Please design the cloth that wraps the right hand of a rehabilitation glove and carries the finger drives. Datum: middle of the hand's back at the wrist, x to the fingers, y to the thumb, cloth flat.

The back is 58 mm wide at x = 0 and flares 16° a side; the closed wrap is 42 mm deep from the back to the outer palm flap, between the middles of the cloth, which leaves 36 mm inside. The knuckle cloth joins along (95, −76), (86, −54), (86, 54), (60, 60), (24, 76). Five end holders stand at (49, 35), (56, 12), (51, −12), (44, −34) and (4, 52), heading 6, 2, −2, −6 and 34° toward the thumb. Each has two keels, 7 x 3 mm, 10 mm apart across its heading. A clip follows 24 mm ahead of each, with two 2.8 mm studs, also 10 mm apart.

Webbing underneath takes each digit's 17 N. The wrap must open fully for a stiff hand and close in the palm on 36 x 30 mm hook tape. It touches skin. 50,000 a year.

A stiff hand can't be pushed into a closed glove, so this is one flat blank with two flaps that meet in the palm. They reach 116 mm round the little finger's side and 114 mm round the thumb's, measured from the edges of the flat back. That is enough to overlap, with the thumb's flap inside.

The material is 2 mm faced neoprene, soft on skin, with a looped face that the hook tape grips anywhere. It may stretch, because the webbing carries the pull.

A steel-rule die cuts the outline and all the holes in one stroke, so the holes set the holders' spacing without measuring. There are ten slots of 7 x 3 mm for the keels and ten round holes of 3 mm for the clips' studs, 0.2 mm over size. The front edge follows the knuckle cloth's seam exactly, so the two butt flat under a zigzag instead of making a ridge over the knuckles.

CAD program (CadQuery, mm):

```python
"""Right wrap, drawn closed round the hand: z = 0 is the middle of the cloth on the back, and the palm lies below it.
The die cuts the flat blank that wrap_blank() gives."""

import math
import cadquery as cq

FAR = 400  # beyond any blank
HAND_PITCH = 24
STUD_Y = 5
KEEL_L, PUNCH_D = 7, 3  # the slots for the keels of the end holders, here called collars; the clips' round holes are PUNCH_D across too
CLOTH = 2
FINGER_W = 25
WRIST_HALF, FLARE, SEAM_X = 29, 16, 86
HAND_DEEP = 42  # from the back to the outer palm flap
LITTLE_SIDE = ((12, 65), 7, (17, 50), 2)  # (radius, angle) or a flat, on the way round to the palm
THUMB_SIDE = ((10, 75), FINGER_W)
FAN_X = -282
DIGITS = {
    "thumb": dict(collar=10, fan=None, still=3),
    "index": dict(collar=51, fan=6, still=2),
    "middle": dict(collar=56, fan=2, still=2),
    "ring": dict(collar=51, fan=-2, still=2),
    "little": dict(collar=46, fan=-6, still=2),
}
THUMB_DROP, THUMB_INSET = 18, 8  # the thumb slants toward the palm, from this far down its side


def shift(x, y=0, z=0):
    return cq.Location((x, y, z))


def turn(axis, angle):
    return cq.Location((0, 0, 0), axis, angle)


def along(profile, s=None):
    """The place s mm along a profile of (length, angle) steps, which starts along X and curls toward -Z."""
    s, place = sum(length for length, _ in profile) if s is None else s, shift(0)
    for length, angle in profile:
        part = min(s, length)
        if angle and part > 0:
            radius = length / math.radians(angle)
            place = place * shift(0, 0, -radius) * turn((0, 1, 0), angle * part / length) * shift(0, 0, radius)
        else:
            place = place * shift(part)
        s -= part
    return place * shift(s)


def strip(x0, x1):
    corners = [(x0, -FAR, 0), (x1, -FAR, 0), (x1, FAR, 0), (x0, FAR, 0)]
    return cq.Face.makeFromWires(cq.Wire.makePolygon(corners, close=True))


def slab(face):
    return cq.Solid.extrudeLinear(face.moved(shift(0, 0, -CLOTH / 2)), cq.Vector(0, 0, CLOTH))


def rib(face, x, place):
    ys = [v.Y for v in face.Vertices() if abs(v.X - x) < 1e-5]
    if not ys:
        line = cq.Edge.makeLine(cq.Vector(x, -FAR, 0), cq.Vector(x, FAR, 0))
        ys = [v.Y for v in face.intersect(line).Vertices()]
    low, high, half = min(ys), max(ys), CLOTH / 2
    corners = [(0, low, -half), (0, high, -half), (0, high, half), (0, low, half)]
    return cq.Wire.makePolygon(corners, close=True).moved(place)


def within(face, x0, x1):
    return face.intersect(strip(x0, x1)).Faces()


def draped(blank, sides):
    """A cut blank laid into shape. Each side is (where its first bend starts, its profile); what lies before them all stays flat."""
    solids, flat = [], blank
    for start, profile in sides:
        wing, s = blank.moved(start.inverse), 0
        flat = flat.cut(strip(0, FAR).moved(start))
        for length, angle in [*profile, (FAR, 0)]:
            for face in within(wing, s, s + length):
                if not angle:
                    solids.append(slab(face).moved(start * along(profile, s) * shift(-s)))
                    continue
                corners = sorted({round(v.X, 6) for v in face.Vertices()})
                for a, b in zip(corners, corners[1:]):
                    zone, count = within(face, a, b)[0], 6 + round(angle * (b - a) / length / 15)
                    stations = [a + (b - a) * k / count for k in range(count + 1)]
                    solids.append(cq.Solid.makeLoft([rib(zone, x, start * along(profile, x)) for x in stations]))
            s += length
    solids += [slab(face) for face in flat.Faces()]
    return solids[0].fuse(*solids[1:], tol=1e-4).clean()


def round_hand(side):
    """The profile from the back of the hand round one side (+1 the thumb's) to the palm.
    The thumb's side ends inside the other flap."""
    steps = THUMB_SIDE if side > 0 else LITTLE_SIDE
    profile = [(step[0] * math.radians(step[1]), step[1]) if isinstance(step, tuple) else (step, 0) for step in steps]
    rest = 180 - sum(angle for _, angle in profile)
    drop = along(profile).toTuple()[0][2]
    radius = (HAND_DEEP - 2 * CLOTH * (side > 0) + drop) / (1 - math.cos(math.radians(rest)))
    return [*profile, (radius * math.radians(rest), rest)]


def shoulder(side):
    """Where the back of the hand ends and that side begins."""
    return shift(0, side * WRIST_HALF) * turn((0, 0, 1), side * (90 + FLARE))


def spot(side, s, t):
    """The point of a blank that lies s round that side of the wrap and t along it."""
    return cq.Vector(*(shoulder(side) * shift(s, -side * t)).toTuple()[0])


def hand_blank(*outline):
    """A blank that lies on the hand. Each item of its outline is a corner (side, s, t), or a list of such points on one curve."""
    runs = [[spot(*point) for point in (item if isinstance(item, list) else [item])] for item in outline]
    edges = []
    for run, following in zip(runs, runs[1:] + runs[:1]):
        if run[1:]:
            edges.append(cq.Edge.makeSpline(run))
        if (run[-1] - following[0]).Length > 0.01:
            edges.append(cq.Edge.makeLine(run[-1], following[0]))
    return cq.Face.makeFromWires(cq.Wire.assembleEdges(edges))


SEAM_T = SEAM_X / math.cos(math.radians(FLARE))
CHEEK_S = sum(length for length, _ in round_hand(-1)[:2]) - 2
THUMB_S0 = round_hand(1)[0][0]
THUMB_S1 = THUMB_S0 + FINGER_W
THUMB_SEAM = [(1, THUMB_S1, 36), (1, THUMB_S0, 66), (1, 0, SEAM_T)]
LITTLE_FRONT = [(-1, CHEEK_S, 104), (-1, 30, 92), (-1, 45, 79), (-1, 68, 69), (-1, 94, 63)]
THUMB_FRONT = [THUMB_SEAM[0], (1, 52, 37), (1, 71, 44), (1, 89, 49)]
LITTLE_BACK = [(-1, 94, 0), (-1, 70, 1), (-1, 45, 1), (-1, 22, -4), (-1, 0, -8)]
THUMB_BACK = [(1, 0, -12), (1, 25, -13), (1, 50, -5), (1, 89, 1)]


def flat_root(digit):
    """Where a digit's collar stands on the flat blanks."""
    size = DIGITS[digit]
    if size["fan"] is None:
        return shoulder(1) * shift(THUMB_S0 + THUMB_INSET, -size["collar"]) * turn((0, 0, 1), THUMB_DROP - 90)
    return shift(FAN_X) * turn((0, 0, 1), size["fan"]) * shift(size["collar"] - FAN_X)


HAND_CLIPS = [flat_root(digit) * shift((k + 1) * HAND_PITCH) for digit, size in DIGITS.items() for k in range(size["still"])]


def punched(blank, clips, ends):
    """A blank with holes for the studs of the clips at these places, and for the keels of the collars at those."""
    pair = cq.Workplane("XY").rarray(1, 2 * STUD_Y, 1, 2)
    studs = [cq.Face.makeFromWires(wire) for wire in pair.circle(PUNCH_D / 2).vals()]
    keels = [cq.Face.makeFromWires(wire) for wire in pair.slot2D(KEEL_L, PUNCH_D).vals()]
    holes = [stud.moved(place) for place in clips for stud in studs]
    holes += [keel.moved(place) for place in ends for keel in keels]
    return blank.cut(*holes).Faces()[0]


def wrap_blank():
    little_flap = [LITTLE_FRONT[-1], (-1, 109, 53), (-1, 116, 33), (-1, 109, 11), LITTLE_BACK[0]]
    thumb_flap = [THUMB_BACK[-1], (1, 106, 8), (1, 114, 25), (1, 107, 43), THUMB_FRONT[-1]]
    plain = hand_blank((-1, 0, SEAM_T), LITTLE_FRONT, little_flap, LITTLE_BACK, THUMB_BACK, thumb_flap, THUMB_FRONT[::-1], *THUMB_SEAM[1:])
    return punched(plain, HAND_CLIPS, [flat_root(digit) for digit in DIGITS])


def make_right_wrap():
    return cq.Workplane(obj=draped(wrap_blank(), [(shoulder(side), round_hand(side)) for side in (-1, 1)]))


result = make_right_wrap()
```
